Job: carry the magnets of an outer-rotor motor and close their magnetic circuit. The datum is the motor's axis, with z from its fixed mounting face, in mm.

- 28 magnets line the inside, 3.9 wide, from z 7.0 to 15.5, outer radius 21.95. The field at their inner face is 1.1 T.
- The rotor's cap enters from above with a spigot of 44.04, from z 14.5, notched up to z 15.5 for the magnets' ends; its shoulder, 46.5 across, stands at z 17.9. The two must not slip.
- The fixed base ends at z 5.2, with a lip of 43.6 up to z 6.6. Nothing may touch, and a 1 mm wire must not get in.
- Torque 0.5 N m, peak.
- The outside is in view, handled and hosed down.
- The motor may be at most 52 across, and every gram counts.
- 3,000 a year.

The circuit needs iron, so the ring is S235, turned from tube with bore and outside in one chucking.

Half of each magnet's flux passes along the wall to the next pole: 1.1 × 3.9/2 over 1.25 mm is 1.7 T, about what mild steel takes before it saturates. A thicker wall would add mass for little torque. With a bore of 44 mm this gives 46.5 mm outside, level with the cap.

The bore leaves 0.05 mm behind the magnets for adhesive, and 0.04 mm of grip on the spigot. The bore has a chamfer of 0.3 mm at both ends, so the spigot can enter at either.

The length is 12.3 mm. From the cap's shoulder the ring reaches down to z 5.6 mm, 0.4 mm off the base, and covers 1.0 mm of its lip.

Bright nickel-chrome protects the outside. The bore stays bare for bonding, because the adhesive holds best on steel. But water from the hose gets through the gap at the base, and left bare, the steel below the magnets and between them would rust. So once the magnets are bonded, it is sealed with epoxy lacquer, down to the plating at the lower end. The lacquer is at most 0.05 mm thick, which leaves 0.15 mm of the 0.2 mm to the base's lip.

CAD program (FreeCAD, mm):

```python
"""Rotor ring. Its lower end is z = 0 here, and lies at z 5.6 in the motor."""

import FreeCAD as App
import Part
from FreeCAD import Vector

MOTOR_D = 46.5
EDGE = 0.2  # broken edges
LEAD_IN = 0.3  # chamfer at seats and spigots
RING_L = 12.3
RING_BORE = 44  # bare for bonding; then lacquered below and between the magnets, at most 0.05 thick

ro = MOTOR_D / 2
ri = RING_BORE / 2

# half section in the XZ plane, with its chamfers
profile = Part.makePolygon([
    Vector(ri + LEAD_IN, 0, 0),
    Vector(ro - EDGE, 0, 0),
    Vector(ro, 0, EDGE),
    Vector(ro, 0, RING_L - EDGE),
    Vector(ro - EDGE, 0, RING_L),
    Vector(ri + LEAD_IN, 0, RING_L),
    Vector(ri, 0, RING_L - LEAD_IN),
    Vector(ri, 0, LEAD_IN),
    Vector(ri + LEAD_IN, 0, 0),
])
ring = Part.Face(profile).revolve(Vector(0, 0, 0), Vector(0, 0, 1), 360)

result = ring
Part.show(result)
```
